A drilling robot stands on four jacks, each on a beam that swings about an upright 40 mm pin beside the hull. This part is the lower of the pin's two supports. Take the pin's axis as origin, x along the stowed beam and y away from the hull: the hull's side lies at y = -45. A stalled jack pushes up with 15 kN, as much as 750 mm from the pin, and the upper support's middle is 132 mm above this one's. The pin has a 74 mm flange underneath, with M6 screws at x = ±30. A 10 mm lock pin on the beam, at 95 mm radius, must drop in at 55° and at 108° from x. It sits in an ear 36 mm wide, 4.5 mm above this part, which needs an end stop at both angles. A switch hangs below at 108°, on M5 screws at 58 and 74 mm radius. We need 80 a year, for wet tunnels.

The jack's moment gives 15 × 750 / 132 = 85 kN in the plane of this part, so a flat plate welded edge-on to the hull is the right shape. I laser-cut it from 15 mm S355. The pin then bears at 85,000 / (40 × 15) = 142 MPa.

The edge at the hull is 210 mm long. With the beam stowed, the load runs along that weld at 45 mm from it, which adds only about 35 MPa of bending. The outline reaches y = 116, which leaves 20 mm of metal outside the lock hole at 108°, and its outer corners are rounded to 70 mm.

The lock holes are 10.5 mm, so the pin drops in freely. Two M10 threads, 14° beyond them on the same radius, take stop screws that meet the ear's flanks. The pin's bore is finished after welding, in line with the upper support, because weld shrinkage would otherwise tilt the pin.

The part in CadQuery (millimetres):

```python
"""Lower lug."""

import math
import cadquery as cq


def polar(radius, angle):
    t = math.radians(angle)
    return (radius * math.cos(t), radius * math.sin(t))


HULL_HALF = 210
HINGE_X = 255
SWING = 53
LUG = 15
HINGE_PIN = 40
PIN_SCREWS = [(-30, 0), (30, 0)]
LOCK_R = 95
LOCK_WAY = 55
EAR_WIDTH = 36
SWITCH_SCREWS_R = (58, 74)

LUG_BACK, STOP_TURN = HULL_HALF - HINGE_X, math.degrees(math.asin((EAR_WIDTH / 2 + 5) / LOCK_R))
LOCK_HOLES = [polar(LOCK_R, LOCK_WAY + turn) for turn in (0, SWING)]
SWITCH_HOLES = [polar(r, LOCK_WAY + SWING) for r in SWITCH_SCREWS_R]
STOP_HOLES = [polar(LOCK_R, LOCK_WAY - STOP_TURN), polar(LOCK_R, LOCK_WAY + SWING + STOP_TURN)]


def make_lower_lug():
    """x runs along the stowed beam, y away from the hull."""
    edge = [(-100, LUG_BACK), (110, LUG_BACK), (110, 116), (-100, 116)]
    return (
        cq.Workplane("XY")
        .polyline(edge).close()
        .extrude(LUG)
        .edges("|Z and >Y").fillet(70)
        .faces(">Z").workplane(origin=(0, 0, LUG))
        .hole(HINGE_PIN)
        .pushPoints(LOCK_HOLES).hole(10.5)
        .pushPoints(STOP_HOLES).hole(10)
        .pushPoints(PIN_SCREWS).hole(6)
        .pushPoints(SWITCH_HOLES).hole(5)
    )


result = make_lower_lug()
```
